- Links a heavy steel block, a steel pedestal and the steel foot of a 1.3 kg microscope stage, and keeps foot and block square. The stage's weight acts about 26 mm in front of the bar's front face.
- Datum: left end (x 0), front face, mid-height (z 0). The table is 15 mm below.
- Left end: the pedestal, held by two M5 screws at z ±6, 6 mm behind the front face, that reach 8.5 mm in.
- Front face, x 2.5 to 35.5: the stage's foot, with M4 threads at x 7.5 and 24, and 4 mm dowels at x 14.5 and 31.
- Front face, from x 70.5 on: the block, with M5 threads at x 77.5 and 102.5, and 4 mm dowels at x 85.5 and 110.5.
- All these lie at z 0. The dowels stand 8 mm proud; the threads are 10 mm deep.
- An M2 screw in front, at x 39, must be reached by a driver from behind. The driver's axis falls 6° towards the rear and passes the plane of the front face at z 13.4.
- Indoors; 30 needed yearly.

Everything this bar joins lies on one straight line, so a piece of bright flat steel, 12 × 20 mm and 115 mm long, is enough. Its drawn faces serve as they are; only the ends are milled.

The 20 mm height keeps the rear top edge 2.1 mm below the driver's axis, so a slim driver passes. Even if the pedestal carried nothing, 13 N at the foot's middle, 51.5 mm from the block, would bend the bar by 13 × 51.5³ / (3 × 210,000 × 8,000) = 0.35 µm. The weight acts about 32 mm in front of the bar's middle, so it also twists the bar, by 13 × 32 × 51.5 / (80,000 × 7,200) = 0.000037 rad, which lowers the stage there by another 1.2 µm. Both are steady, and focusing takes them up.

Screws pull the parts together and dowels place them. All four dowel holes are reamed in one set-up to 4.02 mm, so foot and block share one alignment and can still be taken off. The screws pass through plain clearance holes. The left end has two M5 threads, 10 mm deep, with 3.5 mm of steel in front and behind, and 1.5 mm to the nearer edge above or below.

CAD program (FreeCAD, mm):

```python
"""Tie bar. Joins pedestal and block, and carries the stage; two pairs of dowels square the stage's foot to the block."""

import FreeCAD as App
import Part
from FreeCAD import Vector

CLEAR = {2: 2.2, 2.2: 2.5, 2.5: 2.8, 3: 3.4, 4: 4.5, 5: 5.5, 6: 6.6}  # clearance holes
PITCH = {2.5: 0.45, 3: 0.5, 4: 0.7, 5: 0.8}
TAP_ROOM, DRILL_POINT = 2, 0.6  # pitches drilled under a thread; a drill's cone by its radius
DOWEL_FIT = 0.02
PEDESTAL_X = -38.5
PEDESTAL_T = 22
BAR_X = PEDESTAL_X + PEDESTAL_T
BAR_L = 115
BAR_T = 12
BAR_H = 20
BAR_END_SCREWS, BAR_SCREWS, BAR_DOWELS = 12, (61, 86), (69, 94)
FOOT_SCREWS, FOOT_DOWELS = (-9, 7.5), (-2, 14.5)
DOWEL_D = 4
TAP_DEPTH = 10


def both(a):
    return -a / 2, a / 2


def tapped_hole(d, depth, at, way):
    """A blind thread, and the drilled hole that goes on under it."""
    core, drilled = (d - PITCH[d]) / 2, depth + TAP_ROOM * PITCH[d]
    thread = Part.makeCylinder(d / 2, depth, at, way)
    drill = Part.makeCylinder(core, drilled - depth, at + way * depth, way)
    point = Part.makeCone(core, 0, core * DRILL_POINT, at + way * drilled, way)
    return thread.multiFuse([drill, point])


def through_hole(x, r):
    return Part.makeCylinder(r, BAR_T, Vector(x - BAR_X, 0, 0), Vector(0, 1, 0))


bar = Part.makeBox(BAR_L, BAR_T, BAR_H, Vector(0, 0, -BAR_H / 2))
holes = [tapped_hole(5, TAP_DEPTH, Vector(0, BAR_T / 2, z), Vector(1, 0, 0)) for z in both(BAR_END_SCREWS)]
holes += [through_hole(x, CLEAR[5] / 2) for x in BAR_SCREWS]
holes += [through_hole(x, CLEAR[4] / 2) for x in FOOT_SCREWS]
holes += [through_hole(x, (DOWEL_D + DOWEL_FIT) / 2) for x in FOOT_DOWELS + BAR_DOWELS]

result = bar.cut(holes).removeSplitter()
Part.show(result)
```
